- What it does: closes a small camera drum from behind and beds the servo that tilts it through 90°.
- Measured in mm from the tilt axis, which lies in the seam with the front half.
- Front half: outline 27.6 wide × 25.5 high at the seam. Seen from behind the aircraft, looking forward, its two 3.3 mm spigots stand 0.8 proud at 9 right, 7.2 up and at 9 left, 7.2 down; each takes a 1.4 × 6 screw from the rear.
- Servo: x from −12.3 (left) to 1.7, height −3.6 to 9.9, 6.2 thick, centred on the seam; 3 mm shaft out to the left; up to 10 mN·m.
- Right pivot: runs in a 5.4 seat out to 16.8 and passes one 1.1 lead and three of 0.6.
- Bay: 29 wide, 15.8 behind the axis.
- Glossy, visible, dry; 100,000 a year.

The servo pushes against its own case, so this half must hold the case firmly. Two ribs are cut to the servo's outline with 0.05 mm round it, and a third rib ends its travel to the right. The front half then closes over it, and no separate bracket is needed.

ABS from a polished mould suits a visible piece, with a 1.1 mm wall. Ribs that start as thick as the wall would be 1.3 mm where they meet the rear wall, and boss walls 1.1 mm; both would show as sink marks in the gloss, where the usual limit is about 0.65 mm, six tenths of the wall. So the three ribs grow from 0.4 mm at the tip to 0.64 mm at the rear wall, and the screw bosses' walls are 0.65 mm. The servo's 10 mN·m, taken over the 13.5 mm height of its case, presses on the ribs' edges with only about 0.7 N, so thin ribs hold it. Their tips lie 11 mm deep in the mould, which needs vents there so that they fill. The rear narrows to 25 × 13.5 mm at 12.7 mm from the seam, so the edges swing at 14.4 mm and clear the bay.

The screws enter here, out of sight from the front. Their heads sit in counterbores 2 mm from the seam, which leaves 4.8 mm of thread in the front half and its spigot. Recesses of 3.35 mm receive the 3.3 mm spigots. The right pivot is a half tube, 5.2 mm outside and 3.2 mm inside, so leads can be laid in from the open seam.

The part in FreeCAD (millimetres):

```python
"""Camera back."""

import math

import FreeCAD as App
import Part
from FreeCAD import Vector

DRUM_WALL = 1.1
BACK_RIB, BACK_BOSS = 0.4, 0.63  # the back's ribs at the tip, and its screw bosses' walls: at most 0.65 at the root, or the gloss sinks
CORE_DRAFT = 0.6  # bosses, ribs and bores
SMALL = dict(clear=1.6, pilot=1.1, sink=3.1)
PLAY = 0.1  # a side, where one moulding seats in another
BAY_HALF = 14.5
CRADLE_X = 16.8
TRUNNION = 5.2
TRUNNION_BORE = 3.2
DRUM = [(0, 27.6, 25.5), (6.5, 27.2, 25.1), (12.7, 25, 13.5)]  # from the seam: depth, width, height
DRUM_CORNER, DRUM_SCREW, DRUM_SEAT = 2, (9, 7.2), 2
DRUM_SPIGOT = 0.8
BEZEL_Z = 13.5
SERVO_X, SERVO_UP, SERVO_THICK = (-12.3, 1.7), (-3.6, 9.9), 6.2  # 1.7 g micro servo
SERVO_SHAFT, SERVO_RIBS = 3, (-9.5, -1)


def rise(angle, run=1):
    return run * math.tan(math.radians(angle))


def rectangle(x0, x1, y0, y1, z):
    points = [Vector(x0, y0, z), Vector(x1, y0, z), Vector(x1, y1, z), Vector(x0, y1, z)]
    return Part.makePolygon(points + points[:1])


def rounded_rectangle(w, h, z, r):
    """A rectangle about the z axis, w by h, with its corners rounded."""
    x, y = w / 2, h / 2
    m = r * (1 - math.sqrt(0.5))  # from a side to the middle of the corner's arc

    def line(a, b):
        return Part.LineSegment(Vector(*a, z), Vector(*b, z)).toShape()

    def arc(a, b, c):
        return Part.Arc(Vector(*a, z), Vector(*b, z), Vector(*c, z)).toShape()

    return Part.Wire([
        line((r - x, -y), (x - r, -y)),
        arc((x - r, -y), (x - m, m - y), (x, r - y)),
        line((x, r - y), (x, y - r)),
        arc((x, y - r), (x - m, y - m), (x - r, y)),
        line((x - r, y), (r - x, y)),
        arc((r - x, y), (m - x, y - m), (-x, y - r)),
        line((-x, y - r), (-x, r - y)),
        arc((-x, r - y), (m - x, m - y), (r - x, -y)),
    ])


def pin(x, y, d, z0, z1, draft=CORE_DRAFT):
    """A round that is d across at z0 and narrows toward z1; it widens if the draft is negative."""
    base = Vector(x, y, z0)
    if not draft:
        return Part.makeCylinder(d / 2, z1 - z0, base)
    return Part.makeCone(d / 2, d / 2 - rise(draft, z1 - z0), z1 - z0, base)


def block(x0, x1, y0, y1, z0, z1):
    return Part.makeBox(x1 - x0, y1 - y0, z1 - z0, Vector(x0, y0, z0))


def rib(x0, x1, y0, y1, tip, root):
    grow = rise(CORE_DRAFT, root - tip)
    return Part.makeLoft([
        rectangle(x0, x1, y0, y1, tip),
        rectangle(x0 - grow, x1 + grow, y0 - grow, y1 + grow, root),
    ], True, True)


def drum_body(wall=0):
    """Half the camera drum, z out from its seam: the outside, or the room a wall inside it."""
    levels = [
        rounded_rectangle(w - 2 * wall, h - 2 * wall * a, z - wall * b, DRUM_CORNER - wall)
        for (z, w, h), a, b in zip(DRUM, (1, 1, 0.45), (0, 0.4, 1))
    ]
    return Part.makeLoft(levels, True, True)


def along_x(d, x0, x1):
    return Part.makeCylinder(d / 2, x1 - x0, Vector(x0, 0, 0), Vector(1, 0, 0))


def drum_screws():
    return [(s * DRUM_SCREW[0], s * DRUM_SCREW[1]) for s in (1, -1)]


def drum_half():
    side, deep = DRUM[0][1] / 2, DRUM[-1][0]
    thick, boss = BACK_RIB, SMALL["sink"] + 2 * BACK_BOSS

    parts = [pin(x, y, boss, 0, deep, -CORE_DRAFT) for x, y in drum_screws()]
    for x in SERVO_RIBS:
        parts.append(rib(x - thick / 2, x + thick / 2, SERVO_UP[0] - 3, SERVO_UP[1] + 3, 0.3, deep))
    parts.append(rib(SERVO_X[1] - 4, SERVO_X[1] + 1.1, 5, 5 + thick, 0.3, deep))
    inside = parts[0].multiFuse(parts[1:])
    inside = inside.cut(block(SERVO_X[0], SERVO_X[1] + 0.05, SERVO_UP[0] - PLAY / 2, SERVO_UP[1] + PLAY / 2, 0, (SERVO_THICK + PLAY) / 2))
    inside = inside.common(drum_body(DRUM_WALL / 2))

    half = drum_body().multiFuse([
        along_x(TRUNNION, side - 1, CRADLE_X),
        along_x(TRUNNION + 2.4, side - 1, BAY_HALF - 0.25),
        along_x(TRUNNION + 2.4, 0.25 - BAY_HALF, 1 - side),
    ])
    half = half.common(block(-20, 20, -20, 20, 0, 20))
    for tool in (drum_body(DRUM_WALL), along_x(TRUNNION_BORE, 0, CRADLE_X), along_x(SERVO_SHAFT + 0.4, -CRADLE_X, 0)):
        half = half.cut(tool)
    return half.fuse(inside).removeSplitter()


def make_camera_back():
    back = drum_half()
    for x, y in drum_screws():
        back = back.cut(pin(x, y, SMALL["sink"], DRUM_SEAT, BEZEL_Z, -CORE_DRAFT))
        back = back.cut(pin(x, y, SMALL["clear"], 0, DRUM_SEAT, 0))
        back = back.cut(pin(x, y, SMALL["pilot"] + 2 * DRUM_WALL + PLAY / 2, 0, DRUM_SPIGOT + PLAY, 0))
    return back.removeSplitter()


result = make_camera_back()
Part.show(result)
```
